A knob on a dry bath's lid sets the height of a sprung plate, and this part links the two. It turns in a flat carrier and screws through a fixed M8 insert in the lid.

Heights count from the carrier's top face when fully raised. The carrier is 2 mm thick with a 6.3 mm bore. The insert reaches from 2 to 12 mm and must stop the upward travel. The knob has an M8 thread 6 mm deep, which is locked on the part with adhesive; after 13 mm of travel its underside must land on the lid's top, which is at 13.5 mm. The springs push the carrier up with at most 30 N; when raised, carrier and plate hang with about 4.5 N. The hand turns with up to 65 N mm. The part enters the insert from below and has to be turned from above, before the knob is on. It works in warm, sometimes damp air, and 2,000 are made each year.

The loads are small, so fits and stops decide the shape. I turn it from 303 stainless bar, which cuts cleanly and doesn't rust in damp air.

A 14 mm flange, 2 mm thick, presses on the carrier. Its upper face meets the insert when the plate is fully raised, so it is also the upper stop. Below it a 6 mm journal passes through the carrier, with a groove for a 5 mm clip that starts 0.2 mm below the carrier and takes the 4.5 N.

Above the flange comes a 2 mm relief and then M8 thread up to 32.5 mm. That holds the knob's underside at 26.5 mm, 13 mm above the lid. Without the adhesive, the knob would unscrew when it is turned on against the upper stop. At 1.25 mm pitch the travel takes 10.4 turns. With the plate raised, 8 mm of thread is still in the insert.

A 4 mm hexagon socket is broached into the tip, so that a key can draw the spindle up through the insert.

The model, in FreeCAD:

```python
"""Spindle. Its flange pushes the carrier down and a clip lifts it; a key in its tip draws it into the lid's nut."""

from math import cos, radians, sin, tan
import FreeCAD as App
import Part
from FreeCAD import Vector

PLATE = (116, 168, 1.5)
PLATE_Z = 111
CARRIER = (117.4, 140, 2)
POST_H = 12
SPREADER_Z = PLATE_Z + PLATE[2]
CARRIER_TOP = SPREADER_Z + POST_H
SPINDLE_M = 8
SPINDLE_CHAMFER = 0.8
SETTING = 13
PAD_Z = 138
FLANGE, JOURNAL, CLIP_GROOVE, RELIEF, SOCKET = (14, 2), (6, 4.2), (5, 0.8), (6.2, 2), (4, 3.5)  # of the spindle: diameter and length
LID_KNOB_DEPTH = 6
KNOB_Z = PAD_Z + SETTING
SPINDLE_L, CLIP_Z = KNOB_Z + LID_KNOB_DEPTH - CARRIER_TOP, -CARRIER[2] - 0.2 - CLIP_GROOVE[1]  # from the carrier's top


def hexagon(flats, z0, z1):
    r = flats / 2 / cos(radians(30))
    points = [Vector(r * cos(radians(a)), r * sin(radians(a)), z0) for a in range(0, 360, 60)]
    return Part.Face(Part.makePolygon(points + points[:1])).extrude(Vector(0, 0, z1 - z0))


def revolved(profile):
    """A solid of revolution about Z, from (radius, z) points."""
    points = [Vector(r, 0, z) for r, z in profile]
    return Part.Face(Part.makePolygon(points + points[:1])).revolve(Vector(0, 0, 0), Vector(0, 0, 1), 360)


def drilled(d, depth):
    """A hole that ends in the drill's point, down from z = 0."""
    point = d / 2 / tan(radians(59))
    return revolved([(0, 0), (d / 2, 0), (d / 2, -depth), (0, -depth - point)])


steps = [(JOURNAL[0], CLIP_Z), (CLIP_GROOVE[0], CLIP_Z + CLIP_GROOVE[1]), (JOURNAL[0], 0), FLANGE, (RELIEF[0], FLANGE[1] + RELIEF[1]), (SPINDLE_M, SPINDLE_L)]
starts = [-JOURNAL[1], *[z for _, z in steps]]
spindle = revolved([(0, starts[0]), *[(d / 2, z) for (d, top), start in zip(steps, starts) for z in (start, top)], (0, SPINDLE_L)])
spindle = spindle.makeChamfer(SPINDLE_CHAMFER, [e for e in spindle.Edges if abs(e.CenterOfMass.z - SPINDLE_L) < 1e-4])
tip = Vector(0, 0, SPINDLE_L)
spindle = spindle.cut(hexagon(SOCKET[0], -SOCKET[1], 0).translated(tip))
spindle = spindle.cut(drilled(SOCKET[0], SOCKET[1] + 0.5).translated(tip))

result = spindle.removeSplitter()
Part.show(result)
```
